Design the seal between a robot's upper arm and its side covers. There is one cover on each side, so we need 400 a year. It keeps out grinding dust; there is no pressure and no standing water.

Both faces of the arm have the same outline, measured from the shoulder axis at (0, 0) with the elbow axis at (325, 0). It has radius 62 round the first and 56 round the second, straight on one side, and hollowed on the other by 121 mm radii about (86, 166) and (254, 163). The cover's rim is 2.5 mm thick and lies flush with that outline. Its pillars hold the rim 1.0 mm off the arm's face. Fitters open the covers now and then, and the screws are tightened only lightly.

Light screws and a fixed gap call for something soft, so the gasket is foam 1.5 mm thick. In the 1.0 mm gap it is squeezed by a third, enough to follow a painted casting without lifting the cover.

It is one closed ring that follows the edge of the arm's face, exactly under the cover's rim. A width of 3 mm covers the 2.5 mm rim with a little to spare on the inside, where an error in sticking it on does no harm.

The ring is flat and has the same thickness all over, so one outline fits both sides of the arm, turned over on the self-adhesive sheet for one of them. A laser cuts it from sheet without a die and leaves no joint in the corners, as a strip of tape would.

The model, in build123d:

```python
"""Arm gasket."""

import math
from build123d import *

UP = (0, 0, 1)


def polar(r, angle, x=0, y=0):
    return x + r * math.cos(math.radians(angle)), y + r * math.sin(math.radians(angle))


UPPER_ARM = 325
GASKET, GASKET_WIDE, GASKET_FREE = 1, 3, 1.5
CHEEK_OUT = 78
ARM = [(0, 0, 63), (UPPER_ARM, 0, 57), (254, 163, -120), (86, 166, -120)]
ARM_DOME = [(CHEEK_OUT + GASKET, 1), (90, 4.5), (100, 12), (107, 22), (111, 35)]  # z, inset


def tangents(circles, inset=0.0):
    """For each circle (x, y, r) of a band laid anticlockwise round them, where the band meets and leaves it. A negative r is a hollow."""
    circles = [(x, y, r - inset) for x, y, r in circles]
    spans = []
    for (x0, y0, r0), (x1, y1, r1) in zip(circles, circles[1:] + circles[:1]):
        normal = math.degrees(math.atan2(y1 - y0, x1 - x0) - math.acos(round((r0 - r1) / math.hypot(x1 - x0, y1 - y0), 12)))
        spans.append((polar(r0, normal, x0, y0), polar(r1, normal, x1, y1), normal))
    arcs = []
    for (x, y, r), before, after in zip(circles, spans[-1:] + spans, spans):
        turn = (after[2] - before[2]) % 360 if r > 0 else -((before[2] - after[2]) % 360)
        arcs.append((before[1], polar(r, before[2] + turn / 2, x, y), after[0], r, turn))
    return arcs


def outline(circles, inset=0.0, plane=Plane.XY):
    """A face bounded by arcs of the circles and their common tangents."""
    arcs, edges = tangents(circles, inset), []
    for (start, middle, end, _, _), following in zip(arcs, arcs[1:] + arcs[:1]):
        edges += [Edge.make_three_point_arc(start, middle, end)] + ([Edge.make_line(end, following[0])] if math.dist(end, following[0]) > 0.001 else [])
    return Face(Wire(edges)).moved(plane.location)


circles = ARM
inset = ARM_DOME[0][1]

with BuildPart() as gasket:
    extrude(outline(circles, inset), GASKET_FREE, dir=UP)
    extrude(outline(circles, inset + GASKET_WIDE), GASKET_FREE, dir=UP, mode=Mode.SUBTRACT)

result = gasket.solid()
```
